- Carries the left end of a lathe's brake pedal, and brings the foot's torque to a lever inside the left pedestal.
- Datum: the pedestal's left outside face, x = 0.
- Turns in 20.3 mm holes in two 4 mm sheet walls, at x = 0 to 4 and 416 to 420.
- The pedal arm is 8 mm thick, at x = 421 to 429, with a 20.2 mm hole. It becomes one piece with the shaft.
- The brake lever has a 20 mm bore, is 28 mm wide and is centred on x = 50.7. It takes two 6 mm pins across the shaft, 14 mm apart.
- A switch cam with a 20 mm bore sits near x = 17.
- Load: 300 N at 248 mm from the axis, so 74 N m.
- Motion: 5° to the brake, with 4° in reserve; the shaft may use 2° of that in twist.
- 300 a year, in a dusty, oily pedestal.

Torque over a long distance decides this piece. A 20 mm S235 bar sees 16 × 74,400 / (π × 20³) = 47 MPa. At the 6 mm cross holes, where the section is weakest, it sees about 64 MPa.

Between arm and lever, some 360 mm, it twists 1.2°, inside the 2° allowed.

The shaft is turned 20 mm all along, so wall, lever and cam all slide on from one end. A 26 mm head, 5 mm long, stops against the outside of the pedal arm and sets the position for welding. The whole shaft is 434 mm long and ends flush with the left wall.

Two pins share the torque: 74,400 / 20 / 2 = 1,860 N on each shear plane, or 66 MPa. Their holes are at 43.7 and 57.7 mm, and are reamed through lever and shaft together so that the pedal has no lost motion there. The shaft is powder coated with the welded pedal, but masked from its left end to 66 mm: the lever and cam slide over all of that with 20 mm bores, and a coat would add over 0.1 mm to the diameter.

CAD program (FreeCAD, mm):

```python
"""Pedal shaft. Its z is the brief's x, from the pedestal's left outside face; y is up."""

import FreeCAD as App
import Part
from FreeCAD import Vector

LEFT_W = 420
PEDAL_PINS = [(-7, 0), (7, 0)]  # across the pedal's lever and shaft
PEDAL_ARM_T = 8
PEDAL_LEVER_X = 50.7

shoulder = LEFT_W + 1 + PEDAL_ARM_T
end = LEFT_W + 14

shaft = Part.makeCylinder(20 / 2, shoulder)
head = Part.makeCylinder(26 / 2, end - shoulder, Vector(0, 0, shoulder))
piece = shaft.fuse(head).removeSplitter()

# chamfered at both ends
rims = [e for e in piece.Edges if min(abs(e.CenterOfMass.z), abs(e.CenterOfMass.z - end)) < 1e-3]
piece = piece.makeChamfer(1, rims)

pins = [
    Part.makeCylinder(6 / 2, 24, Vector(0, -12, PEDAL_LEVER_X + x), Vector(0, 1, 0))
    for x, _ in PEDAL_PINS
]
result = piece.cut(pins)
Part.show(result)
```
